A spring closes the jaws of a clip that carries a 0.9 kg fan; a hand opens them.

- It sits round a 15 mm sleeve, 35 mm long, on the jaws' pivot pin. The jaws' walls leave 36 mm along the pin.
- It pushes the two handles apart. Seen from the front, with the jaws at rest, the upper handle takes its push on a line that rises rearward at 24°, right of centre, and the lower one on a line that falls at 10°, left of centre. Each handle has a seat from 28 to 42 mm along that line.
- Moment at rest: at least 2.3 N m.
- From rest the jaws open by 36.5°. The moment there may be 3.8 N m at most, or the hand tires.
- Opening must not make it bind on the sleeve.
- Indoor use; 200,000 a year.

The two moments decide the rate: strong at rest, yet not much stronger 36.5° later. That calls for a soft spring with a large wind-up. With 10.4 coils of 3 mm wire on a 19 mm mean diameter, the rate is 22 N mm a degree. Wound up by 115° at assembly, it gives 2.5 N m at rest and 3.3 N m wide open. Half the coils would add 1.5 N m over the same swing and pass the limit.

At a pitch of 3.1 mm the coils take 35.3 mm along the pin, which just fits.

Opening winds the spring tighter, the direction that suits a coiled wire. Its bore shrinks from 16 to about 15.8 mm and stays clear of the sleeve.

Wide open, the wire bears 32 x 3,330 / (π x 3³) = 1,260 MPa, and about 1,430 MPa inside the bend. It needs spring steel of 1,840 MPa or more. The legs are straight and 42 mm long, to reach the end of their seats. The program draws the spring as fitted, with its legs 34° apart. It must be coiled with them 34 + 115 = 149° apart, in 10.1 coils on a 19.6 mm mean diameter; coiled as drawn, it would not press at all at rest. The finished spring is blackened against rust.

The part in CadQuery (millimetres):

```python
"""Clamp spring, drawn as fitted with the jaws at rest: already wound up by 115 degrees, not in its free shape.

z runs along the pivot pin, to the right as seen from the front; y runs rearward along the lower leg.
"""

import cadquery as cq

SPRING_WIRE = 3
SPRING_R = 9.5
SPRING_PITCH = 3.1
SPRING_LEG = 42
LEG_SLOPES = {1: 24, -1: -10}
SPRING_WRAP = 10 * 360 + 180 - LEG_SLOPES[1] + LEG_SLOPES[-1]
SPRING_X = SPRING_PITCH * SPRING_WRAP / 720

coil = cq.Wire.makeHelix(
    SPRING_PITCH, 2 * SPRING_X, SPRING_R, center=cq.Vector(0, 0, -SPRING_X), lefthand=True
)
spring = (
    cq.Workplane(cq.Plane(coil.positionAt(0), normal=coil.tangentAt(0)))
    .circle(SPRING_WIRE / 2)
    .sweep(cq.Workplane(obj=coil), isFrenet=True)
)
for end, way in ((0, -1), (1, 1)):
    along = coil.tangentAt(end) * way
    section = cq.Workplane(cq.Plane(coil.positionAt(end), normal=along)).circle(SPRING_WIRE / 2)
    leg = cq.Solid.extrudeLinear(
        section.val(), [], cq.Vector(along.x, along.y, 0).normalized() * SPRING_LEG
    )
    spring = spring.union(cq.Workplane(obj=leg))

result = spring
```
